- Two identical flight-computer boards, main and standby, are stacked. This part covers the lower one, carries the upper one and keeps a fault on one from reaching the other.
- Boards: 104 × 76 × 1.6 mm, four 3.2 mm holes on a 94 × 66 mm grid.
- Datum: centre of the lower board's top face. Sockets with latched plugs stand 10.4 mm high. On each long edge they are 22, 19 and 22 mm wide, centred at −27, 0 and +27 mm. The short edges have one each, 13 and 7 mm wide, at the middle.
- The upper board's solder tails reach about 2 mm below it.
- The case below measures 110 × 82 mm outside.
- The lid above must come off without loosening the lower board.
- Three a year, outdoors on the top deck of a one-seat multirotor, with some vibration.

One printed PA12 piece can be cover, divider and tray together; at three a year no mould would pay.

The height adds up from the datum. There are 13 mm of room over the lower board for plugs of 10.4 mm, then a closed 3 mm roof that parts the boards. Another 6.4 mm clears the upper board's solder tails. The upper board rests at 22.4 mm, and its top is flush with the walls at 24 mm.

Four 7 mm posts run from one board to the other, so clamping forces pass straight through them. Each has a 2.3 mm hole from end to end for 2.9 mm tapping screws. The case is screwed on from below and the lid from above, so the lid comes off alone.

The walls follow the case outline, 110 × 82 mm. Each socket gets a notch 1 mm wider than itself and 11.4 mm high. Between the notches on the long sides, 5.5 mm of wall remains.

The notches keep out no rain: each leaves 0.5 mm open on either side of its socket and at least 1 mm above, and water could stop both boards at once. Against damp, the boards' designer is asked for an acrylic conformal coating of 0.03 to 0.13 mm on both boards, with the sockets and the posts' 7 mm seats masked, before they are fitted. It leaves the contacts bare, and tighter notches wouldn't seal the plugs, so the craft may fly in dry weather only. The lead engineer is asked to write that limit into the flight manual or, if the craft must fly in rain, to choose sealed connectors, for which the notches would be redrawn.

The part in CadQuery (millimetres):

```python
"""Computer spacer. Covers the main board and carries the standby one; its roof parts the two."""

import cadquery as cq

BOARD_LENGTH = 104
BOARD_WIDTH = 76
BOARD_T = 1.6
BOARD_HOLES = (94, 66)
LANE_PITCH = 24
CASE_WALL = 2
CASE_GAP = 1
CASE_FLOOR = 3
CASE_POST = 7
LID_HEIGHT = 16
HEADER_X = 27
HEADER_H = 7.4
LATCH_H = 3
LOW = (True, True, False)
TAPPING_PILOT = 2.3
CASE_SIZE = (BOARD_LENGTH + 2 * (CASE_GAP + CASE_WALL), BOARD_WIDTH + 2 * (CASE_GAP + CASE_WALL))
CASE_ROOM = (BOARD_LENGTH + 2 * CASE_GAP, BOARD_WIDTH + 2 * CASE_GAP)
HEADER_WIDTH = {ways: 1.5 * ways + 4 for ways in (2, 6, 10, 12)}
HEADERS = {
    "front left": (12, (HEADER_X, BOARD_WIDTH / 2), 90), "rear left": (12, (-HEADER_X, BOARD_WIDTH / 2), 90),
    "rear right": (12, (-HEADER_X, -BOARD_WIDTH / 2), -90), "front right": (12, (HEADER_X, -BOARD_WIDTH / 2), -90),
    "left console": (10, (0, BOARD_WIDTH / 2), 90), "right console": (10, (0, -BOARD_WIDTH / 2), -90),
    "antenna": (6, (-BOARD_LENGTH / 2, 0), 180), "supply": (2, (BOARD_LENGTH / 2, 0), 0),
}
height = LANE_PITCH
post_height = LANE_PITCH - BOARD_T
screw_hole = TAPPING_PILOT

cover = cq.Workplane("XY").box(*CASE_SIZE, height, centered=LOW).edges("|Z").fillet(4)
room = cq.Workplane("XY").box(*CASE_ROOM, LID_HEIGHT - CASE_FLOOR, centered=LOW).edges("|Z").fillet(2)
# a tray for the next board
tray = (
    cq.Workplane("XY")
    .workplane(offset=LID_HEIGHT)
    .box(*CASE_ROOM, height, centered=LOW)
    .edges("|Z")
    .fillet(2)
)
posts = cq.Workplane("XY").rarray(*BOARD_HOLES, 2, 2).circle(CASE_POST / 2).extrude(post_height)
screws = cq.Workplane("XY").rarray(*BOARD_HOLES, 2, 2).circle(screw_hole / 2).extrude(height)
cover = cover.cut(room).cut(tray).union(posts).cut(screws)

for ways, mouth, facing in HEADERS.values():
    opening = (
        cq.Workplane("XY")
        .box(10, HEADER_WIDTH[ways] + 1, HEADER_H + LATCH_H + 1, centered=LOW)
        .rotate((0, 0, 0), (0, 0, 1), facing)
        .translate((*mouth, 0))
    )
    cover = cover.cut(opening)

result = cover
```
